- Job: one of four identical pivots of a platform's central Hooke joint. It joins the cross in the middle to a ball bearing in the surrounding ear.
- Datum: the cross's flat face; outward is positive.
- Cross: a 12 mm bore, 9.5 deep, then an M8 thread. A pin at right angles occupies the space from 21 mm below the face.
- Bearing: 12 x 24 x 6 mm, its inner face at +2 mm. Its inner ring is about 15.8 mm across at the side and must be tight on the pin; its outer ring slides in the ear.
- The pin goes in and out through the ear's 24 mm bore with a hand tool, bearing attached.
- Load: 1.2 kN across the bearing if a drive jams the platform against an obstacle; slow rocking of ±20 degrees.
- Twenty a year.

A pin pressed into the cross could not be taken out by hand, so this one is screwed in and located by a ground pilot. It is turned from heat-treated 42CrMo4 bar.

From the inside outward it has an M8 nose, a thread relief, the 9 mm pilot, a 2 mm collar and a 6 mm journal. The collar seats on the cross and sets the bearing's position. At 15 mm across it touches only the inner ring. The journal is ground to 12.005 mm for a press fit, which is made on the bench.

The load acts 5 mm from the cross's face: 1200 × 5 / 170 = 35 MPa in the 12 mm section, which is low for this steel.

A 6 mm hexagon socket is broached in the outer end, where a key reaches it through the ear. The nose ends 20 mm deep, 1 mm short of the crossing pin.

The part in CadQuery (millimetres):

```python
"""Pitch pin."""

import math

import cadquery as cq

B6901 = (12, 24, 6)
LEAD = 0.5
CENTRE_JOURNAL = B6901[0] + 0.005
RELIEF = {5: (3.7, 1.6), 8: (6, 2.5)}  # behind a turned thread: diameter and width, DIN 76 B
EAR_IN = 27
CENTRE_HALF = 25
CENTRE_COLLAR = 15
CENTRE_PILOT, CENTRE_THREAD, CENTRE_NOSE, CENTRE_KEY = 9, 8, 11, 6  # a centre pin is screwed into the cross up to its collar


def pin_nose(m, shoulder, length):
    """Corners of a pin's threaded end, up to the shoulder above its relief."""
    root, width = RELIEF[m]
    end, chamfer = shoulder - length, 0.12 * m
    return [
        (0, end),
        (m / 2 - chamfer, end),
        (m / 2, end + chamfer),
        (m / 2, shoulder - width),
        (root / 2, shoulder - width),
        (root / 2, shoulder),
    ]


def pin_socket(key, top):
    """A broached hexagon, with room for its chips below."""
    plan = cq.Workplane("XY", origin=(0, 0, top))
    hexagon = plan.polygon(6, key / math.cos(math.radians(30))).extrude(-0.8 * key)
    return hexagon.union(plan.circle((key - 0.1) / 2).extrude(-(key + 0.5)))


collar, pilot = EAR_IN - CENTRE_HALF, B6901[0] - 0.01
top = collar + B6901[2]

half = pin_nose(CENTRE_THREAD, -CENTRE_PILOT, CENTRE_NOSE) + [
    (pilot / 2 - LEAD, -CENTRE_PILOT),
    (pilot / 2, -CENTRE_PILOT + LEAD),
    (pilot / 2, 0),
    (CENTRE_COLLAR / 2, 0),
    (CENTRE_COLLAR / 2, collar),
    (CENTRE_JOURNAL / 2, collar),
    (CENTRE_JOURNAL / 2, top - LEAD),
    (CENTRE_JOURNAL / 2 - LEAD, top),
    (0, top),
]

pin = (
    cq.Workplane("XZ")
    .polyline(half)
    .close()
    .revolve(360, (0, 0), (0, 1))
    .cut(pin_socket(CENTRE_KEY, top))
)

result = pin
```
